In a finger exoskeleton's hinge, a printed nylon cheek with a 6 mm reamed bore must swing freely about a fixed steel post of 3.52 mm, and this part is the bearing between them. With the fixed lug's outer face as zero, the cheek's bore runs from 0.3 to 2.5 mm; a screw head 7 mm across presses this part against the lug with about 150 N, yet must never clamp the cheek, even if either of its faces is printed 0.25 mm out. The hinge carries 94 N sideways at its stop, runs without grease in dust and sweat, and 3,200 of these bearings are needed a year.

Acetal slides dry on nylon and turns cleanly from rod, so a plain hub is enough. Its outside is 5.92 mm, which leaves 0.08 mm of play in the cheek and a mean pressure of 94 / (5.92 × 2.2) = 7 MPa.

The length does the important work. At 2.8 mm the hub holds the screw's head 0.3 mm clear of the cheek, the same gap as at the lug, so a face that is 0.25 mm out still runs free. This size is turned and does not depend on the print.

The bore is 3.5 mm, a 0.02 mm press on the post, so the hub stays put until the screw is in. A 0.15 mm chamfer breaks the outer edge at the lug's end. The clamped ring there is 15.2 mm², so 150 N gives 10 MPa.

The model, in CadQuery:

```python
"""Joint element."""

import cadquery as cq

BEARING = 2.2
GAP = 0.3  # between printed faces that pass; also the cheek's end play, to the lug and to the screw's head
BREAK = 0.15
LUG_BORE, CHEEK_BORE = 3.5, 6  # both reamed; the joint element's bore is the lug's
RUNNING = 0.08
SLEEVE_D = CHEEK_BORE - RUNNING
SLEEVE_L = BEARING + 2 * GAP
length = SLEEVE_L

element = (
    cq.Workplane("XY")
    .circle(SLEEVE_D / 2)
    .extrude(length)
    .faces("<Z")
    .edges()
    .chamfer(BREAK)
    .faces(">Z")
    .workplane()
    .hole(LUG_BORE)
)

result = element
```
